Two of these sit on either side of a large pivot and set its end play. The pivot lets one half of a field robot rock ±10° against the other.

Datum: the pivot's axis, on the face of a fixed bracket.

- A collar, 210 mm across and 15.2 thick, turns against a 4 mm bronze washer of the same diameter, which lies on the bracket. The washer has no other guide.
- A lined retaining plate goes over the collar. Your part holds it off the bracket, so that the collar turns freely with under 1 mm of play.
- Two M20 bolts clamp the stack, 135 mm beside the axis, at heights of −10 and +42 mm.
- More M20 heads stand at 195 mm, 35 mm across corners.

Greasy, muddy surroundings. 100 a year, same piece left and right.

The thickness does the work. Washer and collar take 4 + 15.2 = 19.2 mm, so the part's 19.8 mm leaves 0.6 mm of play before paint. It is laser-cut from 20 mm S355, a stock thickness, and coated. Left as rolled, it can miss the 1 mm limit: 20 mm plate may come 0.6 mm thinner or 1.0 mm thicker, which makes the play 0.2 to 1.8 mm, and paint on both faces adds 0.1 to 0.2 mm. So a blank over 19.9 mm is milled to 19.8 mm before it is coated, and a thinner one stays as rolled. That keeps the play between 0.3 and 0.9 mm, and it still has to be checked at assembly.

The side facing the pivot is hollowed to 106 mm radius. That leaves 1 mm round the collar, and it also centres the loose bronze washer. The M20 bolts have the same 1 mm of play in their holes, so the part can slip in against the collar: keep a 1 mm strip between the two while the bolts are tightened.

The outer edge stops at 167 mm from the axis, about 10 mm short of the neighbouring bolt heads. Both bolt holes are 22 mm, and the clamping force passes straight through solid plate.

The bolts are not level with the axis, so the outline runs from −62 to +78 mm. It is flat and the same on both faces, so the piece for the other side is this one turned over.

CAD program (CadQuery, mm):

```python
"""Keeper spacer. x and z run from the pivot's axis; y = 0 is the middle of the thickness, 9.9 mm off the bracket's face. d is the hollow round the collar"""

import cadquery as cq

CLEAR = {3: 3.4, 5: 5.5, 6: 6.6, 8: 9, 10: 11, 12: 13.5, 16: 17.5, 20: 22}  # clearance holes, ISO 273
HEAVY = 20
BOLT_NEAR = 135
BOLT_ROWS = (-10, 42)
COLLAR_D = 210

d = COLLAR_D + 2
t = HEAVY - 0.2  # a blank over 19.9 is milled to this before coating; a thinner one stays as rolled

hollow = cq.Workplane("XZ").circle(d / 2).extrude(t, both=True)
bolt_holes = (
    cq.Workplane("XZ")
    .pushPoints([(BOLT_NEAR, z) for z in BOLT_ROWS])
    .circle(CLEAR[20] / 2)
    .extrude(t, both=True)
)

keeper = (
    cq.Workplane("XZ")
    .polyline([(80, -62), (BOLT_NEAR + 32, -62), (BOLT_NEAR + 32, 78), (80, 78)])
    .close()
    .extrude(t / 2, both=True)
    .edges("|Y and >X")
    .fillet(15)
    .cut(hollow)
    .cut(bolt_holes)
)

result = keeper
```
